Three identical carriers in each robot wrist hold a 17 mm bevel-gear shaft in two 17 × 40 × 12 mm bearings, and one of them also serves as the wrist's tilt pivot. Counting from the crossing of the gear axes, the shaft has a shoulder at 54 mm and its next wheel begins at 116 mm; the carrier enters a 60 mm bore from a machined face at 102 mm, 96 mm across, with four M6 threads on a 74 mm circle and a 0.5 mm shim between. At the pivot the fork arm's inner face is at 84 mm, and a 60 × 78 × 10 mm bearing sits round the carrier from 60 to 70 mm with up to 6 kN across it, and a rubber seal runs on it from 71 to 79 mm, with stone slurry outside. With 200 wrists a year, 600 are needed.

The pivot sets the material for all three: it needs a surface that resists both slurry and a rubbing lip. Stainless 420 can be hardened, so the track under the seal is hardened and plunge-ground.

- The body is 59.98 mm across from 54 to 102.5 mm. One plain diameter slides into the mounting bore and carries the pivot's bearing and seal.
- Inside, 40 mm seats at both ends hold the shaft's bearings 50 mm apart. The 34 mm bore between them forms both shoulders.
- At the pivot, 6 kN acts 19 mm beyond the fork arm's inner face. On the 60/34 mm section that gives 6 MPa, so the part hardly bends.
- The flange is 88 mm across and 13.5 mm thick. Its screw heads sink 7 mm, clear of the wheel above.

The shim sets the gear mesh, so the flange's own thickness needs no fine tolerance. The part is turned from tempered bar and drilled on the mill.

The part in CadQuery (millimetres):

```python
"""Small cartridge."""

import cadquery as cq

CLEAR = 6.6  # ISO 273 medium
LEAD_IN = 0.8  # chamfer at the mouth of a seat
SLIP = 0.04  # play of a pilot or a sliding hub, off the shaft
TIGHT = 0.012  # interference of a pressed seat, k5 or M6

BEARING_D, BEARING_WIDTH = 40, 12  # 6203
START, END, FLANGE, SHIM = 54, 116, 14, 0.5
D, FLANGE_D = 60, 88
BOLT_COUNT, BOLT_CIRCLE = 4, 74
SINK_D, SINK_DEPTH = 11, 7
EDGE = 0.5

body_r = (D - SLIP / 2) / 2
flange_r = FLANGE_D / 2
flange_bottom = END - FLANGE + SHIM
seat_r = (BEARING_D - TIGHT) / 2
bore_r = (BEARING_D - 6) / 2

outside = [
    (body_r - LEAD_IN, START),
    (body_r, START + LEAD_IN),
    (body_r, flange_bottom),
    (flange_r, flange_bottom),
    (flange_r, END - LEAD_IN),
    (flange_r - LEAD_IN, END),
]

# A seat for the bearing at the front; at the rear another
inside = [
    (seat_r + EDGE, START),
    (seat_r, START + EDGE),
    (seat_r, START + BEARING_WIDTH),
    (bore_r, START + BEARING_WIDTH),
    (bore_r, END - BEARING_WIDTH),
    (seat_r, END - BEARING_WIDTH),
    (seat_r, END - EDGE),
    (seat_r + EDGE, END),
]

result = (
    cq.Workplane("XZ")
    .polyline(outside + inside[::-1])
    .close()
    .revolve(360, (0, 0, 0), (0, 1, 0))
    # screw holes
    .copyWorkplane(cq.Workplane("XY", origin=(0, 0, END)))
    .polarArray(BOLT_CIRCLE / 2, 180 / BOLT_COUNT, 360, BOLT_COUNT)
    .cboreHole(CLEAR, SINK_D, SINK_DEPTH)
)
```
